- Closes the cable box at the back of a robot's base and carries its sockets and encoder board.
- All positions are x, y in mm from the panel's centre.
- Box: face 330 × 150, corners 12, with an opening of 286 × 106; a soft gasket lies between.
- Power socket at (−95, 0): body 81 × 73, flange 124 × 90, four M5 screws at ±55, ±32.5 from its centre.
- Signal socket at (−2, −28): body 19.5 diameter, four M3 screws on a 14 radius, at 45°.
- Circuit board behind, centred at (76, 0): four M3 standoffs at ±50, ±37.
- M6 earth stud at (9, 20), in metallic contact with the panel.
- Heavy plugs are pushed in by hand; no room for nuts behind the sockets.
- 200 a year.

With no room for nuts, the sockets' screws must hold in the panel itself. Steel 4 mm thick gives an M5 five turns and an M3 eight, and stays flat enough to press a gasket evenly while a large plug is pushed home.

The panel takes the outline of the box. Six 6.6 mm holes for M6 screws lie along the middle of the 22 mm rim, at x = −153, 0 and 153 and y = ±64, so the pressure is spread over both long sides.

The power cut-out is 82 × 74 mm and the signal hole 20 mm, 0.5 and 0.25 mm clear all round their sockets. The board's four holes are plain, 3.4 mm.

Everything else is laser-cut in one go; the eight socket threads are drilled and tapped afterwards. The panel is painted black against oil mist, with the earth point masked so that the lug meets bare steel.

CAD program (OpenSCAD, mm):

```openscad
// Connector panel.

$fn = 96;

CLEAR_M3 = 3.4;
CLEAR_M6 = 6.6;

BOX_W = 330;
BOX_H = 150;
BOX_SCREWS = [for (x = [-153, 0, 153], y = [-64, 64]) [x, y]];
PANEL_T = 4;
POWER_AT = [-95, 0];
SIGNAL_AT = [-2, -28];
POWER_CUT = [82, 74];
POWER_SCREWS = [for (x = [-55, 55], y = [-32.5, 32.5]) [x, y]];
POWER_THREAD = 5;
SIGNAL_CUT = 20;
SIGNAL_SCREWS = [for (a = [45:90:315]) 14 * [cos(a), sin(a)]];
SIGNAL_THREAD = 3;
EARTH_AT = [9, 20];
BOARD_X = 76;
BOARD_HOLES = [for (x = [-50, 50], y = [-37, 37]) [x, y]];

module oblong(w, h, r) {
    offset(r = r)
        square([w - 2 * r, h - 2 * r], center = true);
}

module holes(places, d) {
    for (place = places)
        translate(place)
            circle(d = d);
}

linear_extrude(PANEL_T)
    difference() {
        oblong(BOX_W, BOX_H, 12);

        holes(concat(BOX_SCREWS, [EARTH_AT]), CLEAR_M6);
        translate([BOARD_X, 0])
            holes(BOARD_HOLES, CLEAR_M3);

        translate(POWER_AT) {
            oblong(POWER_CUT[0], POWER_CUT[1], 3);
            holes(POWER_SCREWS, POWER_THREAD);
        }

        translate(SIGNAL_AT) {
            circle(d = SIGNAL_CUT);
            holes(SIGNAL_SCREWS, SIGNAL_THREAD);
        }
    }
```
